- Holds a socket lid shut against 67 N for days at 150 °C. It must catch by itself, and a thumb frees it with 45 N at most.
- Datum: board z = 0, chip centre on z, lid shut; mm.
- Pivot: 2 mm shaft along y at x −29, z 13, between lid cheeks 41.2 apart.
- Base: a nose 42 wide, its edge at x −28.3. Its underside is the catch, z 3 at the edge and rising inward at 10°; a ramp above runs from x −26, z 8 to the edge at z 4.
- Lid: front face at x −26.5, with a sill behind it at z 12.8; both may serve as stops. The lid can sink 0.3 further.
- Spring: 3 outside, standing in the lid at x −23.2, upper end at z 16.6, pushing up 3 N.
- 10,000 a year.

One moulding in PPS-GF40 serves as handle, hub and hook. At 40.6 mm wide it fills the space between the cheeks, so an arm 2.6 mm thick sees only about 4 MPa.

The hook's face follows the catch's 10° slope. The catch lies inboard of the pivot, and on a level face the load would swing the hook out; on this slope it pulls the hook in with 26 N mm at mid-face, and the spring adds 3.1 x 5.8 = 18 N mm. The hook reaches 1.3 mm under the nose. A trip of 11° clears it by 0.6 mm, and there the tail lands on the sill.

The thumb presses a tail on the lid's side of the pivot, so the same push holds the lid down while the hook lets go. A pocket with a small spigot keeps the spring in place.

The hook's bottom at z = 0.8 stays off the board when the lid sinks. The part is drawn from its mould along the hook's slope.

CAD program (CadQuery, mm):

```python
"""Latch."""

import cadquery as cq
from math import cos, radians, sin, tan

DRAFT = 0.6
LEAN = tan(radians(DRAFT))
HALF = 26
END = 26.5
TRIP = 11
PARTING = 4
NOSE_X = -28.3
LEDGE_Z = 3
RAKE = 10  # degrees by which ledge and hook are undercut, so that the load draws the hook in
LATCH_AXIS = (-29, 13)
SHAFT_D = 2
RUN = 0.2
LID_Z = 8.3
LID_TOP = 18.3
SILL_Z = 12.8
MARK_D = 2.2
MARK_DEPTH = 0.05
LATCH_HALF, BACK_X, TAIL_X, HUB_X, ARM_X, HOOK_X, HOOK_Z = 20.3, -31.2, -21.4, -26.9, -28.6, -27, 0.8
THUMB_R, THUMB = 0.8, [(TAIL_X, 18.3), (-31.3, 16.4), (-32.5, 17.5), (-33.9, 17.5), (-33.9, 16.2), (BACK_X, 14.2)]
TAIL_UNDER_Z = LATCH_AXIS[1] + (SILL_Z - LATCH_AXIS[1] + (TAIL_X - LATCH_AXIS[0]) * sin(radians(TRIP))) / cos(radians(TRIP))
LATCH_MARKS = [(-11, 16), (11, 16)]
LATCH_SPRING_X, LATCH_SPRING_Z, SPRING_PLAY = -23.2, (9.6, 16.6), 0.4
SPIGOT_D, SPIGOT_H, SPIGOT_TAPER = 2, 1, 20  # inside the spring's upper end
LATCH_SPRING = {"wire": 0.4, "outer": 3, "active_coils": 6, "free_length": 8.5}  # free length


def ledge(x):
    """The point at x of the face on which the hook bears."""
    return x, LEDGE_Z + (x - NOSE_X) * tan(radians(RAKE))


hook = [(BACK_X, HOOK_Z), (ARM_X, HOOK_Z), (HOOK_X, LEDGE_Z - 0.5), ledge(HOOK_X), ledge(ARM_X)]
heel = [(ARM_X, PARTING + 0.3), (-END, LID_Z), (-END, LID_Z + 1), (HUB_X, LID_Z + 2)]
latch = (
    cq.Workplane("XZ")
    .polyline([*hook, *heel, (HUB_X, TAIL_UNDER_Z - 0.2), (TAIL_X, TAIL_UNDER_Z), *THUMB])
    .close()
    .extrude(HALF, both=True)
    .edges("|Y")
    .filter(lambda e: e.Center().z > TAIL_UNDER_Z + 1 and e.Center().x > THUMB[3][0] + 1)
    .fillet(THUMB_R)
)

# its ends are drafted both ways from the back
end = [(BACK_X + x, LATCH_HALF - abs(x) * LEAN) for x in (HALF, 0, -HALF)]
latch = latch.intersect(
    cq.Workplane("XY").polyline([*end, *[(x, -y) for x, y in end[::-1]]]).close().extrude(LID_TOP)
)

# the spring's seat, open toward the lid
seat_d = LATCH_SPRING["outer"] + SPRING_PLAY
latch = latch.cut(
    cq.Workplane("XY", origin=(TAIL_X, 0, SILL_Z))
    .slot2D(2 * (TAIL_X - LATCH_SPRING_X) + seat_d, seat_d)
    .extrude(LATCH_SPRING_Z[1] - SILL_Z)
)
spigot = cq.Solid.makeCone(
    SPIGOT_D / 2,
    SPIGOT_D / 2 - SPIGOT_H * tan(radians(SPIGOT_TAPER)),
    SPIGOT_H,
    cq.Vector(LATCH_SPRING_X, 0, LATCH_SPRING_Z[1]),
    cq.Vector(0, 0, -1),
)
latch = latch.union(cq.Workplane(obj=spigot))

latch = latch.cut(
    cq.Workplane("YZ", origin=(TAIL_X, 0, 0))
    .pushPoints(LATCH_MARKS)
    .circle(MARK_D / 2)
    .extrude(-MARK_DEPTH)
)
latch = latch.cut(
    cq.Workplane("XZ")
    .pushPoints([LATCH_AXIS])
    .circle((SHAFT_D + RUN) / 2)
    .extrude(HALF + 1, both=True)
)

result = latch
```
